An operator's console stands on a short tube, 50 mm across with a 4 mm wall, and this part fixes the tube's foot to a steel deck. Taking the tube's axis as datum, the deck has four M8 threads 52 mm to the left and right and 24 mm to the front and back, in 12 mm plate, and a 42 mm hole for cables at the centre. Someone who leans on the console's top pushes it backward with 300 N, 613 mm above the deck. The console must come off for transport. One is needed for each of 60 machines a year.

The push makes 300 N x 613 mm = 184 N m at the deck. I choose a flat S235 plate, 130 x 76 x 8 mm, because it welds readily to the tube and needs only a laser cut. It tips over its rear edge, 62 mm from the front screws, so each of these holds at most 184000 / (2 x 62) = 1.5 kN, little for M8. Beside the tube, that force bends the front half of the plate at 27 mm: 1484 x 27 / (38 x 8² / 6) = 99 MPa, under half of the steel's 235 MPa. The central hole is 42 mm, in line with tube and deck, so cables meet no step. The screws pass through 9 mm holes, and the corners are rounded 8 mm for people who brush past.

The model, in build123d:

```python
"""Post flange."""

from itertools import product as combine
from build123d import *

UP, DOWN = Rot(0, 0, 0), Rot(0, 180, 0)
CUT = Mode.SUBTRACT


def at(x=0, y=0, z=0, way=UP):
    return Pos(x, y, z) * way


def grid(xs, ys):
    return list(combine(xs, ys))


def corners(x, y):
    return grid((-x, x), (-y, y))


def on(face, spots):
    return [face * Pos(*spot) for spot in spots]


def each(*levels):
    """Every place of the last level, in every frame of the levels before it."""
    places = [Location()]
    for level in levels:
        places = [a * b for a in places for b in (level if isinstance(level, list) else [level])]
    return places


CLEAR = {3: 3.4, 4: 4.5, 5: 5.5, 6: 6.6, 8: 9, 10: 11, 12: 13.5, 16: 17.5}
POST_D = 50
POST_WALL = 4
POST_T = 8
POST_FLANGE, POST_SCREWS = (130, 76), corners(52, 24)


def pad(places, width, length, height, r=0, mode=Mode.ADD):
    with BuildSketch(*map(Plane, each(places))) as outline:
        RectangleRounded(width, length, r) if r else Rectangle(width, length)
    extrude(outline.sketch, height, mode=mode)


def boss(places, diameter, height, mode=Mode.ADD):
    with Locations(*each(places)):
        Cylinder(diameter / 2, height, align=(Align.CENTER, Align.CENTER, Align.MIN), mode=mode)


def hole(places, diameter, depth):
    boss(each(places, at(z=-depth)), diameter, depth, CUT)


with BuildPart() as part:
    pad(UP, *POST_FLANGE, POST_T, 8)
    Hole(POST_D / 2 - POST_WALL)
    hole(on(DOWN, POST_SCREWS), CLEAR[8], POST_T)

result = part.part
```
